A motor pinion with 10 teeth (module 0.3, 20 degrees, shift +0.4) drives this wheel at 8.7 mm centres for a 4.8:1 reduction, at up to 6,400 rpm and 0.06 N m, in grease; the motor's pilot has 0.04 mm of play, in a seat that is cut from the other side of the case than this wheel's pin seat. The wheel is fixed to a steel pinion that enters from above with a spigot 1.05 mm long: twelve module 0.3 teeth (20 degrees, shift +0.57) cut down to 3.9 mm, with a shoulder above. Another wheel passes 1.25 mm above this one's underside, and a fixed tower leaves a free circle of 15.26 mm. Since the servo reverses constantly, the wheel should add little inertia; 8,000 a year.

A 4.8:1 step from 10 teeth means 48 teeth. The shift of -0.4 answers the pinion's +0.4, keeps the centres at 8.7 mm and holds the tip circle to 14.76 mm, inside the free circle.

The tooth force is about 0.06 / 0.0072 = 8.3 N, so a 1 mm face is enough, and it leaves 0.25 mm under the wheel above. I use 7075-T6, hard anodised against wear. It has about a third of steel's density, which matters in a wheel that reverses at this speed.

The motor's play and the error between the two clampings can bring the axes closer, so the teeth are thinned for 0.1 mm backlash.

The hole is broached to the form of the pinion's cut-down teeth, 0.03 mm under size across their tips. The teeth carry the torque and the press keeps the wheel on. The upper side is countersunk to lead the spigot in.

The part in CadQuery (millimetres):

```python
"""First wheel."""

import math
import cadquery as cq

SMALL_LEAD_IN = 0.15


class Teeth:
    def __init__(self, module, count, shift, backlash=0, angle=20):
        self.module = module
        self.count = count
        self.shift = shift
        self.backlash = backlash
        self.angle = angle


SHIFT = 0.4
MOTOR_BACKLASH = 0.1  # wider, since the motor sits with play in a seat on the other side of the deck
SPREAD = 0.17  # further shift of the steel pinion, to suit the centres at which it drives the next wheel
WHEEL_1 = Teeth(0.3, 48, -SHIFT, MOTOR_BACKLASH)
PINION_1 = Teeth(0.3, 12, SHIFT + SPREAD)


def tip_d(teeth):
    return teeth.module * (teeth.count + 2 + 2 * teeth.shift)


PRESS = 0.03
SPIGOT_D = 3.9
HOLE_D = 3.5
WHEEL_1_FACE = 1
SINK_OVER = 0.03  # a wheel's countersink passes the spigot by so much a side


def polar(radius, angle):
    return radius * math.cos(angle), radius * math.sin(angle)


def toothed(teeth, outer_d=None, inner_d=None):
    """Involute teeth, one of them on +X, between two diameters (tip and root, if not given)."""
    angle, pitch_r = math.radians(teeth.angle), teeth.module * teeth.count / 2
    base_r = pitch_r * math.cos(angle)
    outer_r = (outer_d or tip_d(teeth)) / 2
    inner_r = inner_d / 2 if inner_d else pitch_r - teeth.module * (1.25 - teeth.shift)
    thickness = teeth.module * (math.pi / 2 + 2 * teeth.shift * math.tan(angle)) - teeth.backlash

    def half(r):
        slope = math.acos(min(base_r / r, 1))
        return thickness / (2 * pitch_r) + math.tan(angle) - angle - math.tan(slope) + slope

    start_r = max(inner_r, base_r)
    radii = [start_r + (outer_r - start_r) * k / 4 for k in range(5)]
    step = 2 * math.pi / teeth.count
    outline = cq.Workplane("XY").moveTo(*polar(inner_r, -half(inner_r)))
    for k in range(teeth.count):
        rising = [polar(r, k * step - half(r)) for r in radii]
        falling = [polar(r, k * step + half(r)) for r in reversed(radii)]
        if start_r > inner_r:
            outline = outline.lineTo(*rising[0])
        outline = (
            outline.spline(rising[1:], includeCurrent=True)
            .threePointArc(polar(outer_r, k * step), falling[0])
            .spline(falling[1:], includeCurrent=True)
        )
        if start_r > inner_r:
            outline = outline.lineTo(*polar(inner_r, k * step + half(inner_r)))
        outline = outline.threePointArc(
            polar(inner_r, (k + 0.5) * step), polar(inner_r, (k + 1) * step - half(inner_r))
        )
    return outline.close()


def meshed(teeth):
    """A pinion stands with a gap toward -X, so that a tooth of its wheel goes in."""
    return 180 + 180 / teeth.count


def keyed_hole(teeth, depth):
    """A wheel's hole for the pinion's spigot."""
    return (
        toothed(teeth, SPIGOT_D - PRESS, HOLE_D)
        .extrude(depth)
        .rotate((0, 0, 0), (0, 0, 1), meshed(teeth))
    )


result = (
    toothed(WHEEL_1)
    .extrude(WHEEL_1_FACE)
    .faces(">Z")
    .workplane(origin=(0, 0, WHEEL_1_FACE))
    .cskHole(HOLE_D - 2 * SMALL_LEAD_IN, SPIGOT_D + 2 * SINK_OVER, 90)
    .cut(keyed_hole(PINION_1, WHEEL_1_FACE))
)
```
